Inside a plastic shank that carries one fork leg of a motorcycle, this part takes the bending. Measure x along the shank from the support's vertical axis. The shank is 20 mm square, stands on its corner and ends at x = 112; the plastic needs at least 1.5 mm all round. A steel pin on the vertical axis offers a flat at x = 8.5, to which this part is joined. The fork presses down with 1.47 kN at x = 0. In the worst setting a square guide supports the shank from x = 53.5 to its tail, and an M8 screw with a 6.5 mm tip bears on one lower face of this part at x = 84.5, with 4.2 kN. 20,000 a year, in a damp place.

Bending at the screw governs. On its corner, the bar gets 1.04 kN square to each pair of faces. At the screw that is 88 Nm in the screw's direction and 26 Nm across it. On 16 mm square bar (683 mm³) the two add up to 167 MPa at a corner, which S235 carries. A 14 mm bar would reach 249 MPa and yield.

Sixteen millimetres also leaves 2 mm of plastic on every side. The screw's tip presses with 128 MPa, so it can bear straight on the steel.

I use bright stock with 0.5 mm corners, sawn square to 101.5 mm: from the pin's flat at 8.5 to x = 110, so that plastic closes over the tail. It needs no other machining. Zinc plating, put on after the pin is welded, protects the places that the plastic leaves open.

The model, in OpenSCAD:

```openscad
// Adapter bar.

$fn = 96;

SHANK_W = 20;
SHANK_L = 112; // from the support's vertical axis to the tail
SKIN = 2; // round the bar
BAR_R = 0.5;
PIN_AF = 17; // a hexagon: the bar butts on one flat, and the next two form the weld's grooves
BAR_W = SHANK_W - 2 * SKIN;

module bar() {
    rotate([45, 0, 0])
        translate([PIN_AF / 2, 0, 0])
            rotate([90, 0, 90])
                linear_extrude(SHANK_L - SKIN - PIN_AF / 2)
                    offset(r = BAR_R)
                        square(BAR_W - 2 * BAR_R, center = true);
}

bar();
```
